- Job: make vacuum separately for 20 nozzles from 20 air jets, so that one open nozzle doesn't weaken the others.
- Datum: the top of the carrier's neck, 35.96 mm across, on which the part sits.
- A plate above bears at 9.5 mm height. Its 0.5 mm jets are on 12.5 mm radius and its 1.2 mm suction holes on 22.5 mm, both every 18°.
- Exhaust falls into a groove in the neck, from 11 to 14 mm radius.
- Each nozzle's tube needs a barb with a 2.04 mm shank, pointing down, on 22.5 mm radius.
- On 8 mm radius, M3 screws pass at 50°, 122°, 238° and 310°, and 2 mm dowels at 86° and 274°.
- A 4.2 mm plug stands at 5.2 mm radius, 180°, from 4.5 mm height upward; its 1.8 mm lead goes down.
- A ring-shaped board holder hangs below, on four M2.5 screws at 26.3 mm radius, 45° and every 90°.
- Supply is 5 bar. 1,200 pieces a year.

Twenty ejectors fit in one turned 6061 disc, because every passage can be cut from its top or bottom. It is 58 mm across, and a 1.5 mm recess underneath centres it on the neck.

Under each jet a 1 mm mixing tube opens into a 2 mm diffuser, drilled from below to meet it. Slots 2 mm wide and 1 mm deep in the top join each mixing tube to its suction hole. The plate above closes them. At 12.5 mm radius the centres are 3.9 mm apart, which leaves 1.9 mm of wall between circuits.

A 1.8 mm hole leads each circuit down to a reamed 2 mm seat, where the barb presses in. The M2.5 threads lie midway between barbs. A 4.3 mm pocket takes the plug, with a 2.4 mm way for its lead.

The model, in CadQuery:

```python
"""Venturi block. Heights are from the plane of the nozzles' tips; the datum, the top of the carrier's neck, is at 79.5."""

from math import cos, radians, sin
import cadquery as cq

COUNT = 20
CARRIER_H = (11.8, 79.5)
NECK_R = 18
BLOCK_LOW = 78
JET_H = (89, 95.5)
VENTURI_R = 29
JET_R = 12.5
PORT_R = 22.5
STACK_R = 8
LEAD_WAY_D = 2.4
PLUG_D, PLUG_R, PLUG_H = 4.2, 5.2, (84, 100)
PITCH = {2.5: 0.45}
CLEAR = {3: 3.4}


def turn(profile):
    """Revolves corners (radius, height) about z."""
    return cq.Workplane("XZ").polyline(profile).close().revolve(360, (0, 0, 0), (0, 1, 0))


def level(height):
    return cq.Workplane("XY", origin=(0, 0, height))


def polar(radius, angle):
    return radius * cos(radians(angle)), radius * sin(radians(angle))


STACK_SCREWS = [polar(STACK_R, a) for a in (50, 122, 238, 310)]
STACK_PINS = [polar(STACK_R, a) for a in (86, 274)]  # dowels
PLUG_WAY = (-PLUG_R, 0)

SUCTION_W, SUCTION_DEPTH, SUCTION_END_R = 2, 1, PORT_R + 0.5
SUCTION_LOW = JET_H[0] - SUCTION_DEPTH
VENTURI_BLOCK = [
    (0, CARRIER_H[1]), (NECK_R, CARRIER_H[1]), (NECK_R, BLOCK_LOW + 0.3), (NECK_R + 0.3, BLOCK_LOW), (VENTURI_R - 0.3, BLOCK_LOW), (VENTURI_R, BLOCK_LOW + 0.3),
    (VENTURI_R, JET_H[0] - 0.3), (VENTURI_R - 0.3, JET_H[0]), (0, JET_H[0])]

# blind holes end in the drill's point
DIFFUSER = turn([(0, 0), (1, 0), (1, 4), (0, 4 + 0.3 * 2)]).val()
TAP_DRILL_D = 2.5 - PITCH[2.5]
TAP_DRILL_DEPTH = 5 + 2 * PITCH[2.5]
WHEEL_THREAD = turn([
    (0, 0), (1.25, 0), (1.25, 5), (TAP_DRILL_D / 2, 5),
    (TAP_DRILL_D / 2, TAP_DRILL_DEPTH), (0, TAP_DRILL_DEPTH + 0.3 * TAP_DRILL_D)]).val()

block = (
    turn(VENTURI_BLOCK)
    .cut(
        level(JET_H[0])
        .polarArray((JET_R + SUCTION_END_R) / 2, 0, 360, COUNT)
        .slot2D(SUCTION_END_R - JET_R + SUCTION_W, SUCTION_W)
        .extrude(-SUCTION_DEPTH)
    )
    # screws and dowels pass through each layer of the stack
    .cut(level(JET_H[0]).pushPoints(STACK_SCREWS).circle(CLEAR[3] / 2).extrude(CARRIER_H[1] - JET_H[0]))
    .cut(level(JET_H[0]).pushPoints(STACK_PINS).circle(1).extrude(CARRIER_H[1] - JET_H[0]))
    .cut(level(JET_H[0]).pushPoints([PLUG_WAY]).circle((PLUG_D + 0.1) / 2).extrude(PLUG_H[0] - JET_H[0]))
    .cut(level(PLUG_H[0]).pushPoints([PLUG_WAY]).circle(LEAD_WAY_D / 2).extrude(CARRIER_H[1] - PLUG_H[0]))
    # mixing tubes
    .cut(level(SUCTION_LOW).polarArray(JET_R, 0, 360, COUNT).circle(0.5).extrude(-5))
    .cut(level(SUCTION_LOW).polarArray(PORT_R, 0, 360, COUNT).circle(0.9).extrude(-8))
    # diffusers
    .cut(level(CARRIER_H[1]).polarArray(JET_R, 0, 360, COUNT).eachpoint(lambda loc: DIFFUSER.moved(loc), True))
    # seats of the barbs
    .cut(level(BLOCK_LOW).polarArray(PORT_R, 0, 360, COUNT).circle(1).extrude(2.5))
    # wheel screws
    .cut(level(BLOCK_LOW).polarArray(26.3, 45, 360, 4).eachpoint(lambda loc: WHEEL_THREAD.moved(loc), True))
)

result = block
```
